A hand lever clamps the hinge of a drone's arm through one M5 screw, worked at every hire and left out in the rain. Measured from the outer face of a 9 mm thrust washer on which the screw bears, a thin M5 nut is locked on it from 3.6 to 6.1 mm down, and a free-running M5 steel insert takes it from 8 to 15.5 mm down. Above the washer lies the lever's hub: a slot 6.1 × 9.2 mm from 0.2 to 2.8 mm up, and over that a round seat of 8.6 mm. The screw must take 1.4 N m from the lever, pull with 1.4 kN and keep the lever from coming off. Yearly need: 400.

A standard hexagon screw could be driven by the lever but wouldn't hold it down, so this one is turned from quenched and tempered 42CrMo4, then milled and broached. Black zinc flake protects it.

The head is 8.5 mm across and 5.8 mm high. Its lower 2.8 mm has two flats 6 mm apart that fit the lever's slot. The full round above them can't pass the slot, so it holds the lever down without another part. At 1.4 N m the flats push with about 350 N each on 7.8 mm², a mean of 45 MPa.

The shank is 16 mm long, which fills the insert and stands 0.5 mm past it. Thread covers the last 14 mm, enough to reach the nut. The pull of 1.4 kN on 14.2 mm² is 99 MPa, low for this steel, so it can be tightened again and again. The top has a 4 mm hexagon socket, 2.5 mm deep.

The part in CadQuery (millimetres):

```python
"""Lock screw. Its shoulder bears on the thrust washer at z = 0, and its head keeps the lever on the flats."""

import math

import cadquery as cq

LEAD_IN = 0.5
LOCK_HEAD, LOCK_HEAD_H, LOCK_KEY, LOCK_KEY_DEPTH = 8.5, 3, 4, 2.5
LOCK_FLATS = 6
LOCK_FLATS_H = 2.8
LOCK_LEN = 16

LOCK_TOP = LOCK_FLATS_H + LOCK_HEAD_H

r, head = 5 / 2, LOCK_HEAD / 2

flats = (
    cq.Workplane("XY")
    .pushPoints([(0, head), (0, -head)])
    .rect(2 * LOCK_HEAD, LOCK_HEAD - LOCK_FLATS)
    .extrude(LOCK_FLATS_H)
)

screw_head_socket = (
    cq.Workplane("XY", origin=(0, 0, LOCK_TOP))
    .polygon(6, LOCK_KEY / math.cos(math.pi / 6))
    .extrude(-LOCK_KEY_DEPTH)
)

screw = (
    cq.Workplane("XY")
    .circle(r)
    .extrude(-LOCK_LEN)
    .faces("<Z")
    .chamfer(LEAD_IN)
    .faces(">Z")
    .workplane()
    .circle(head)
    .extrude(LOCK_TOP)
    .cut(flats)
    .faces(">Z")
    .workplane()
    .hole(LOCK_KEY - 0.05, LOCK_HEAD_H)
    .cut(screw_head_socket)
)

result = screw
```
